- Two of these, meshing with each other, carry the turning of a level shaft to an upright one at 90 degrees, ratio 1:1.
- Datum: the point where the two axes cross.
- Both shafts are 7.97 mm in diameter where the gear sits, with a 3 mm cross pin 18 mm from the datum. The pin is 14 mm long.
- Behind each gear stands a thrust face, 22.2 mm from the datum. On the level shaft it pushes the gear toward the datum with up to 130 N, which the pin must take.
- The level shaft runs on through the datum.
- Room: a trough of 47 mm diameter about the level shaft.
- Up to 0.3 N m at 100 rpm, no lubrication, in a ball feeder indoors. A little backlash does no harm.
- 6,000 a year.

With a ratio of one, a single moulded gear serves both shafts. Acetal runs dry against itself at this speed.

I choose module 1.25 with 20 teeth and a 5 mm face. At the middle of the face the radius is 10.7 mm, so 0.3 N m puts 28 N on a tooth, about 15 MPa at its root. A pair has 0.25 mm of backlash, which allows for shrinkage and for shafts held in plastic.

The 14 mm hub runs back to 22 mm from the crossing point, 0.2 mm short of the thrust face, and leaves 2.9 mm of wall round the 8.15 mm bore. It is also about as wide as the pin is long. The 130 N from behind press this wall on the pin over 2 x 2.9 x 3 mm, about 7 MPa.

The mould parts on the back cone, with all teeth in one half, and two side pins form the cross hole. The gate sits on a small pip at the toe, so that no stub is left on the face that takes the thrust.

The part in CadQuery (millimetres):

```python
"""Mitre gear. Its pitch cone has its apex at the origin and opens along z; the first tooth points along x."""

from math import acos, cos, degrees, pi, radians, sin, sqrt, tan
import cadquery as cq

DRAFT = 1
JOURNAL_D = 8
MITRE_MODULE, MITRE_TEETH, MITRE_FACE, MITRE_BACKLASH, MITRE_HUB_D, MITRE_BACK, MITRE_PIN, CROSS_PIN_D = 1.25, 20, 5, 0.25, 14, 22, 18, 3  # back and pin from the cones' apex
MITRE_GATE = (0, 5.6)


def polar(r, angle):
    return r * cos(radians(angle)), r * sin(radians(angle))


def involute(r):
    a = acos(min(base / r, 1))
    return tan(a) - a


def half(r):
    """Half the angle that a tooth takes up at radius r on the back cone."""
    return degrees((pi * MITRE_MODULE - MITRE_BACKLASH) / (4 * cone) + involute(cone) - involute(r))


def on_back(reach, size=1):
    """Radius and height of a point on the back cone, scaled towards the apex."""
    return reach * slant * size, (cone / slant - reach * slant) * size


cone = MITRE_MODULE * MITRE_TEETH / sqrt(2)
root, share, slant = cone - 1.25 * MITRE_MODULE, 1 - MITRE_FACE / cone, sqrt(0.5)
base, tip = cone * cos(radians(20)), cone + MITRE_MODULE

# one involute tooth of 20 degrees, as it lies on the back cone, with a foot that sinks into the body
foot_x, foot_y = polar(root, half(base))
heel = (
    cq.Workplane(cq.Plane(origin=(0, 0, cone / slant), xDir=(1, 0, -1), normal=(1, 0, 1)))
    .moveTo(foot_x, -foot_y)
    .lineTo(*polar(base, -half(base)))
    .threePointArc(polar(cone, -half(cone)), polar(tip, -half(tip)))
    .threePointArc((tip, 0), polar(tip, half(tip)))
    .threePointArc(polar(cone, half(cone)), polar(base, half(base)))
    .lineTo(foot_x, foot_y)
    .lineTo(foot_x - 0.8, foot_y)
    .lineTo(foot_x - 0.8, -foot_y)
    .close()
    .val()
)
shrink = cq.Matrix([[share, 0, 0, 0], [0, share, 0, 0], [0, 0, share, 0]])
tooth = cq.Solid.makeLoft([heel, heel.transformGeometry(shrink)], True)
teeth = cq.Workplane("XY").polarArray(0, 0, 360, MITRE_TEETH).eachpoint(lambda loc: tooth.moved(loc))

toe, back = on_back(root - 1, share + 0.01), on_back(root - 1.5, 0.99)
body = (
    cq.Workplane("XZ")
    .polyline([
        (0, toe[1]), toe, on_back(root, share + 0.01), on_back(root, 0.99), back,
        (MITRE_HUB_D / 2, back[1]), (MITRE_HUB_D / 2 - 0.1, MITRE_BACK), (0, MITRE_BACK),
    ])
    .close()
    .revolve(360, (0, 0, 0), (0, 1, 0))
)

# carries the gate, clear of the thrust face and the other gear
gate_top = toe[1] + 0.5
gate_h = gate_top - on_back(tip, share)[1]
gate = cq.Solid.makeCone(
    2.2 / 2, 2.2 / 2 - gate_h * tan(radians(DRAFT)), gate_h,
    cq.Vector(*MITRE_GATE, gate_top), cq.Vector(0, 0, -1),
)

bore = cq.Workplane("XY").circle((JOURNAL_D + 0.15) / 2).extrude(MITRE_BACK)
cross_pin = cq.Workplane("YZ").center(0, MITRE_PIN).circle(CROSS_PIN_D / 2).extrude(MITRE_HUB_D, both=True)

result = body.union(teeth).union(cq.Workplane(obj=gate)).cut(bore).cut(cross_pin)
```
